This part closes the rear of a gearbox, holds the output shaft's rear bearing and bolts the whole 6.3 kg drive to an X-ray stand. Distances run rearward from the gearbox's joint face.

- Gearbox: bore Ø42, O-ring 39 x 1.5, four M5 threads on Ø58 at top, bottom and sides.
- Bearing 17 x 35 x 10 from 10 to 20 mm, then a 0.5 mm shim and 0.1 mm end play.
- Shaft seal 17 x 30 x 7, outer face at 33 mm.
- Stand: face at 29 mm, spigot Ø47.6 x 4, four M5 threads 11 mm deep on Ø70 at 45°, two Ø9 holes on Ø91, 18.5° below the horizontal. Nothing may stand proud of the face except spigot and shaft.
- Bearing load up to 1.34 kN and reaction torque 32 N m in motion; 2.62 kN and 120 N m when held at rest.
- Yearly need: 400.

Bearing, seal and both spigots must share one axis, so they belong in one piece, turned after casting. At 400 a year a sand casting in A356 suits the shape without a costly die.

The hub is Ø50, which leaves 7.5 mm round the bearing. The bearing stops at a shoulder 20.6 mm from the joint, with room for shim and play.

The disc is Ø105, so 2.5 mm remains outside the Ø9 holes. It is 7 mm thick, less than the 11 mm threads need, so a cast pad backs each one. Four ribs brace the disc from the screw pillars outward.

The gearbox screws go in from the stand's side. Their counterbores are 7 mm deep, which sinks a 5 mm head by 2 mm.

The model, in CadQuery:

```python
"""Output flange. The joint face lies on z = 0, z runs rearward, and +y points down."""

import math
import cadquery as cq

DRAFT, STOCK, ROOT_R, LEAD_IN = 1.2, 1.5, 2.2, 0.5
TAN_DRAFT = math.tan(math.radians(DRAFT))
PITCH = {3: 0.5, 4: 0.7, 5: 0.8}
CLEARANCE = {3: 3.4, 4: 4.5, 5: 5.5}
DRILL_POINT = 118
B6003 = (17, 35, 10)
SEAL_17 = (17, 30, 7)
SEAL_DEPTH = 7
OUTPUT_SHIM = (30, 34.8, 0.5)
END_PLAY = 0.1
SPIGOT_D, SPIGOT_PLAY, SPIGOT_L = 42, 0.03, 6  # of the spigot in the gearbox's bore
ORING_GROOVE_D, ORING_GROOVE_W, ORING_AT = 39.6, 2, 3  # squeezes the cord by a fifth; its middle, from the joint face
JOINT_Y = 43
OUT_REAR_BEARING_Y = 53
EDGE_R = 3
REAR_BOSS_R = 25
PILLAR_R = 5.5
FLANGE_SCREW_R = 29
FLANGE_SCREWS = [(FLANGE_SCREW_R * math.cos(k * math.pi / 2), FLANGE_SCREW_R * math.sin(k * math.pi / 2)) for k in range(4)]
FLANGE_D, FLANGE_FRONT, FLANGE_FACE = 105, 22, 29
MOUNT_SPIGOT_D, MOUNT_SPIGOT_L, MOUNT_R, MOUNT_TAP = 47.6, 4, 35, 11
FLANGE_HOLE_D, FLANGE_HOLE_R, FLANGE_HOLE_ANGLE = 9, 45.5, 18.5
FLANGE_HOLES = [(side * FLANGE_HOLE_R * math.cos(math.radians(FLANGE_HOLE_ANGLE)), FLANGE_HOLE_R * math.sin(math.radians(FLANGE_HOLE_ANGLE))) for side in (1, -1)]
RIB_T, RIB_TOP, PAD_CORNER, PAD_SIZE, PAD_TOP = 3.6, 3, (29.5, 35.5), (16, 22), 9
FLANGE_LIP_D, FLANGE_SCREW_SEAT, FLANGE_COUNTERBORE = 26, 22, 9.5


def polar(r, angle):
    return r * math.cos(math.radians(angle)), r * math.sin(math.radians(angle))


def turned(points):
    """A turned piece from its half section (radius, z)."""
    return cq.Workplane("XZ").polyline(points).close().revolve(360, (0, 0, 0), (0, 1, 0))


def point_length(d, angle=DRILL_POINT):
    return d / 2 / math.tan(math.radians(angle / 2))


def band(d0, d1, z, width):
    """A groove or ring between two diameters."""
    return turned([(d0 / 2, z), (d1 / 2, z), (d1 / 2, z + width), (d0 / 2, z + width)])


def drilled_depth(d, depth):
    return depth + 2.5 * PITCH[d]


def tapped(d, depth):
    """A blind tapped hole from z = 0 downward, with the rest of its core hole."""
    core, floor = d - PITCH[d], drilled_depth(d, depth)
    return turned([(0, -floor - point_length(core)), (core / 2, -floor), (core / 2, -depth), (d / 2, -depth), (d / 2, 0), (0, 0)])


FLANGE_SHOULDER = OUT_REAR_BEARING_Y + B6003[2] + END_PLAY + OUTPUT_SHIM[2] - JOINT_Y
FLANGE_END = FLANGE_FACE + MOUNT_SPIGOT_L
MOUNT_HOLES = [polar(MOUNT_R, a) for a in range(45, 360, 90)]
SPIGOT_R = (SPIGOT_D - SPIGOT_PLAY) / 2


def output_flange_casting():
    """Disc, hub, four screw pillars, four ribs and four pads. It parts on the disc's rear face."""
    parting = FLANGE_FACE + STOCK
    points = [(0, -SPIGOT_L - STOCK), (SPIGOT_R + STOCK, -SPIGOT_L - STOCK), (SPIGOT_R + STOCK + 0.2, -STOCK), (REAR_BOSS_R, -STOCK), (REAR_BOSS_R + 0.7, FLANGE_FRONT), (FLANGE_D / 2 - 0.1, FLANGE_FRONT),
              (FLANGE_D / 2 + 0.1, parting), (MOUNT_SPIGOT_D / 2 + STOCK + 0.2, parting), (MOUNT_SPIGOT_D / 2 + STOCK, FLANGE_END + STOCK), (0, FLANGE_END + STOCK)]
    section = cq.Sketch().polygon([*points, points[0]])
    for corner, radius in ((points[4], EDGE_R), (points[5], 1.5), (points[7], ROOT_R)):
        section = section.reset().vertices(cq.selectors.NearestToPointSelector((*corner, 0))).fillet(radius)
    casting = cq.Workplane("XZ").placeSketch(section.reset()).revolve(360, (0, 0, 0), (0, 1, 0))

    pillar = (
        cq.Workplane("XY", origin=(FLANGE_SCREW_R - PILLAR_R / 2, 0, FLANGE_FRONT + 1))
        .slot2D(3 * PILLAR_R + 1.4, 2 * PILLAR_R + 1.4)
        .extrude(-FLANGE_FRONT - 1 - STOCK, taper=DRAFT)
    )
    # with its root fillets
    root = RIB_T / 2 + (FLANGE_FRONT - RIB_TOP) * TAN_DRAFT
    half = [(RIB_T / 2, RIB_TOP), (root, FLANGE_FRONT - 0.1), (root + ROOT_R + 0.6, FLANGE_FRONT + 0.1), (root + ROOT_R + 0.6, FLANGE_FRONT + 1)]
    rib = (
        cq.Sketch()
        .polygon([*half, *[(-y, z) for y, z in half[::-1]], half[0]])
        .vertices(cq.selectors.BoxSelector((-root - 0.5, FLANGE_FRONT - 0.2, -1), (root + 0.5, FLANGE_FRONT, 1)))
        .fillet(ROOT_R)
        .reset()
    )
    slope = (
        cq.Workplane("XZ")
        .polyline([(FLANGE_SCREW_R + PILLAR_R, RIB_TOP), (FLANGE_D / 2, FLANGE_FRONT + 1.2), (FLANGE_D / 2, RIB_TOP)])
        .close()
        .extrude(2 * RIB_T, both=True)
    )
    arm = (
        cq.Workplane("YZ", origin=(FLANGE_SCREW_R, 0, 0))
        .placeSketch(rib)
        .extrude(FLANGE_D / 2 - FLANGE_SCREW_R - 0.5)
        .cut(slope)
        .union(pillar)
    )
    for k in range(4):
        casting = casting.union(arm.rotate((0, 0, 0), (0, 0, 1), 90 * k))

    # with its root fillet
    top = cq.Workplane("XY", origin=(0, 0, FLANGE_FRONT + 0.1))
    pad = (
        top.placeSketch(cq.Sketch().rect(*PAD_SIZE).vertices().fillet(2).reset())
        .extrude(PAD_TOP - FLANGE_FRONT, taper=DRAFT)
        .union(
            cq.Workplane("XY", origin=(0, 0, FLANGE_FRONT + 0.1))
            .box(PAD_SIZE[0] + 2 * ROOT_R + 0.2, PAD_SIZE[1] + 2 * ROOT_R + 0.2, 1, centered=(True, True, False))
        )
        .edges(cq.selectors.BoxSelector(
            (-PAD_SIZE[0] / 2 - 0.5, -PAD_SIZE[1] / 2 - 0.5, FLANGE_FRONT),
            (PAD_SIZE[0] / 2 + 0.5, PAD_SIZE[1] / 2 + 0.5, FLANGE_FRONT + 0.2),
        ))
        .fillet(ROOT_R)
    )
    for sx in (1, -1):
        for sy in (1, -1):
            casting = casting.union(pad.translate((sx * (PAD_CORNER[0] - PAD_SIZE[0] / 2), sy * (PAD_CORNER[1] - PAD_SIZE[1] / 2), 0)))
    return casting


c, far, seal = LEAD_IN, FLANGE_D, FLANGE_END - SEAL_DEPTH
bearing_r, seal_r, mount_r = B6003[1] / 2, SEAL_17[1] / 2, MOUNT_SPIGOT_D / 2
machined = turned([(bearing_r + c, -SPIGOT_L), (SPIGOT_R - c, -SPIGOT_L), (SPIGOT_R, c - SPIGOT_L), (SPIGOT_R, 0), (far, 0), (far, FLANGE_FACE), (mount_r, FLANGE_FACE), (mount_r, FLANGE_END - c), (mount_r - c, FLANGE_END),
                   (seal_r + c, FLANGE_END), (seal_r, FLANGE_END - c), (seal_r, seal), (FLANGE_LIP_D / 2, seal), (FLANGE_LIP_D / 2, FLANGE_SHOULDER), (bearing_r, FLANGE_SHOULDER), (bearing_r, c - SPIGOT_L)])
flange = (
    output_flange_casting()
    .intersect(machined)
    .cut(band(ORING_GROOVE_D, SPIGOT_D, -ORING_AT - ORING_GROOVE_W / 2, ORING_GROOVE_W))
)
for x, y in MOUNT_HOLES:
    flange = flange.cut(tapped(5, MOUNT_TAP).translate((x, y, FLANGE_FACE)))
flange = (
    flange.copyWorkplane(cq.Workplane("XY", origin=(0, 0, FLANGE_FACE)))
    .pushPoints(FLANGE_SCREWS)
    .cboreHole(CLEARANCE[5], FLANGE_COUNTERBORE, FLANGE_FACE - FLANGE_SCREW_SEAT)
    .pushPoints(FLANGE_HOLES)
    .hole(FLANGE_HOLE_D)
)

result = flange
```
